This is the fixed centre of a small shower door roller: it bolts to a 2 mm bracket whose face lies 7.5 mm behind the plane of the balls' centres, and an M4×8 screw comes through the bracket's 4.5 mm slot from behind, tightened to 2 N·m while a common hand tool holds the hub still. Six 3.175 mm balls run round it on a 10 mm pitch circle, inside an outer ring with a 12.5 mm bore, a groove of 1.75 mm radius and 13.185 mm floor diameter, and a back face 2.75 mm behind the plane; radial play is 0.02 mm, and a cage with an 8.2 mm bore must pass over the hub from behind. It carries 125 N radially and 25 N sideways at 10 mm radius, in warm soapy water, may reach 2 mm in front of the plane, and is needed 200,000 times a year.

The balls need a hard track and the screw needs a tough thread, so I choose case-hardening steel 16MnCr5, zinc plated, with only the groove ground afterwards. The threaded bore is masked with stop-off paste during carburising, or its thin threads would turn as hard and brittle as the track.

The groove has a 1.75 mm radius and a floor of 13.185 − 2 × 3.175 − 0.02 = 6.815 mm. In a 7.5 mm body its shoulders stand 0.34 mm high to take the side load, and 1.4 mm of wall remains over the thread.

Behind the groove, a hexagon 7 mm across flats and 4.5 mm long fits an M4 nut's spanner. Its corners are turned to 8 mm, so the cage clears them by 0.1 mm all round. The 7.5 mm neck is wider than the flats, which rules out 7 mm hexagon bar; at this volume the blank is cold headed, then turned.

The M4 thread runs right through so that the tap can run out, with a countersink at each end. About 5.3 mm of it engages the screw.

CAD program (FreeCAD, mm):

```python
"""Hub."""

import math
import FreeCAD as App
import Part
from FreeCAD import Vector

BALL_D = 3.175  # 1/8 inch: the largest of which six go in with the hub aside
PITCH_D = 10
RACE_R = 1.75  # groove radius: open enough that the balls stay off the shoulders' edges under the 25 N side load
PLAY = 0.02  # radial, on bare ground steel; held to 0.015 to 0.02 by pairing rings with graded balls
HUB_D = 7.5
HUB_FACE = 1.5  # in front of the balls' centres
HUB_L = 9  # with the boss that keeps the wheel off the bracket
HUB_CHAMFER = 0.2
CONE_D = 5.8
CONE_ANGLE = 82
THREAD_D = 4  # ISO metric M4 x 0.7, tapped through
SINK_D = 4.4  # countersink for the screw
HEX_AF = 7  # as an ISO 4032 M4 nut: a 7 mm spanner holds the hub while the screw is turned
HEX_D = 8  # over the corners
HEX_L = 4.5  # room for the spanner between bracket and wheel
HEX_CHAMFER = 30  # degrees
HUB_BACK = HUB_FACE - HUB_L
HEX_BEVEL = (HEX_D - HEX_AF) / 2 * math.tan(math.radians(HEX_CHAMFER))
INNER_RACE = (PITCH_D - BALL_D - PLAY / 2) / 2 + RACE_R

neck = HUB_BACK + HEX_L
profile = [Vector(x, 0, z) for x, z in [
    (0, HUB_BACK), (HEX_AF / 2, HUB_BACK), (HEX_D / 2, HUB_BACK + HEX_BEVEL),
    (HEX_D / 2, neck - (HEX_D - HUB_D) / 2), (HUB_D / 2, neck),
    (HUB_D / 2, HUB_FACE - HUB_CHAMFER), (HUB_D / 2 - HUB_CHAMFER, HUB_FACE), (0, HUB_FACE),
]]
hub = Part.Face(Part.makePolygon(profile + [profile[0]])).revolve(Vector(0, 0, 0), Vector(0, 0, 1), 360)
hub.rotate(Vector(0, 0, 0), Vector(0, 0, 1), 30)  # seam in the middle of a flat, so the hex corners stay whole

corner_r = HEX_AF / 2 / math.cos(math.radians(30))
corners = [
    Vector(corner_r * math.cos(math.radians(a)), corner_r * math.sin(math.radians(a)), HUB_BACK)
    for a in range(0, 360, 60)
]
hexagon = Part.Face(Part.makePolygon(corners + [corners[0]])).extrude(Vector(0, 0, HEX_L))
flats = Part.makeCylinder(HEX_D, HEX_L, Vector(0, 0, HUB_BACK)).cut(hexagon)

race = Part.makeTorus(INNER_RACE, RACE_R)

thread = Part.makeCylinder(THREAD_D / 2, HUB_L, Vector(0, 0, HUB_BACK))
slope = math.tan(math.radians(CONE_ANGLE / 2))
cone = Part.makeCone(CONE_D / 2, 0, CONE_D / 2 / slope, Vector(0, 0, HUB_FACE), Vector(0, 0, -1))
sink = Part.makeCone(SINK_D / 2, 0, SINK_D / 2 / slope, Vector(0, 0, HUB_BACK), Vector(0, 0, 1))

hub = hub.cut(flats).cut(race).cut(thread).cut(cone).cut(sink)

result = hub
Part.show(result)
```
